Between the plastic rim of a small underwater housing and its metal lid, a seal must hold back water at 0.5 bar, and it must survive repeated opening. Measured from the shaft's axis, the rim is half round at 35 mm radius on one side and runs straight at y = ±35 to x = 41.5 on the other, where the housing's flange, with its face at x = 45, rises past the lid; its mouth lies at 32 mm radius, y = ±32 and x = 37.5, and swells inward round seven M2.5 screws on 7.2 mm bosses at (−25.7, ±18), (12, ±31.4), (37.65, 0) and (37.65, ±25). Stops hold lid and rim 1.55 mm apart, the lid has a lip just inside the mouth, except along the flange and at the bosses, and skirts from y = ±35.25 outward, and the yearly need is 36.

The gap is fixed at 1.55 mm, so the sheet's thickness sets the squeeze: 2 mm gives 0.45 mm, or 22%. Soft silicone needs little force from seven small screws, and a flat ring can be cut on the laser without a die.

Rubber changes shape but hardly shrinks, so it needs somewhere to go. Along the flanks it is shut in between lip and skirts, in a room of 3.3 x 1.55 = 5.1 mm². There I trim the outer edge by 0.9 mm. The strip is then 2.1 mm wide and 4.2 mm² in section, and fills 83% of the room.

The inner edge follows the mouth and its bosses. Each screw passes a 2.8 mm hole, which leaves 2.2 mm of rubber between the hole and the dry side.

The model, in OpenSCAD:

```openscad
// Cover gasket.

$fn = 96;

PITCH = 90;
SIDE = 70;
END = PITCH / 2;  // from a joint's axis to either flange face
WALL = 3;
BACK_X = 37.5;
LIP_T = 3.5;
GASKET_T = 2;
GASKET_RELIEF = 0.9;  // between the cover's lip and its skirts the gasket is so much narrower, which leaves it room to bulge
BOSS_D = 7.2;
NOSE_BOSS_ANGLE = 35;
SIDE_BOSS_X = 12;
BACK_BOSS_Y = 25;
MOUTH_R = 1.6;
PLAY = 0.25;
HALF = SIDE / 2;
ROOM = HALF - WALL;
COVER_X = END - LIP_T - PLAY;
BOSS_AT = HALF - BOSS_D / 2;
BOSSES = [
    for (side = [1, -1]) [-BOSS_AT * cos(NOSE_BOSS_ANGLE), side * BOSS_AT * sin(NOSE_BOSS_ANGLE)],
    for (side = [1, -1]) [SIDE_BOSS_X, side * BOSS_AT],
    for (side = [1, 0, -1]) [COVER_X - BOSS_D / 2, side * BACK_BOSS_Y]
];

module nose_outline(radius, back) {
    hull() {
        circle(radius, $fn = 360);
        translate([0, -radius]) square([back, 2 * radius]);
    }
}

module at_bosses() {
    for (p = BOSSES) translate(p) children();
}

// The housing's mouth, inside the wall and the cover's screw bosses.
module mouth_outline() {
    offset(r = MOUTH_R) offset(delta = -MOUTH_R)
        difference() {
            nose_outline(ROOM, BACK_X);
            at_bosses() circle(d = BOSS_D);
        }
}

linear_extrude(GASKET_T)
    intersection() {
        difference() {
            nose_outline(HALF, COVER_X);
            mouth_outline();
            at_bosses() circle(1.4);
        }
        square([PITCH, SIDE - 2 * GASKET_RELIEF], center = true);
    }
```
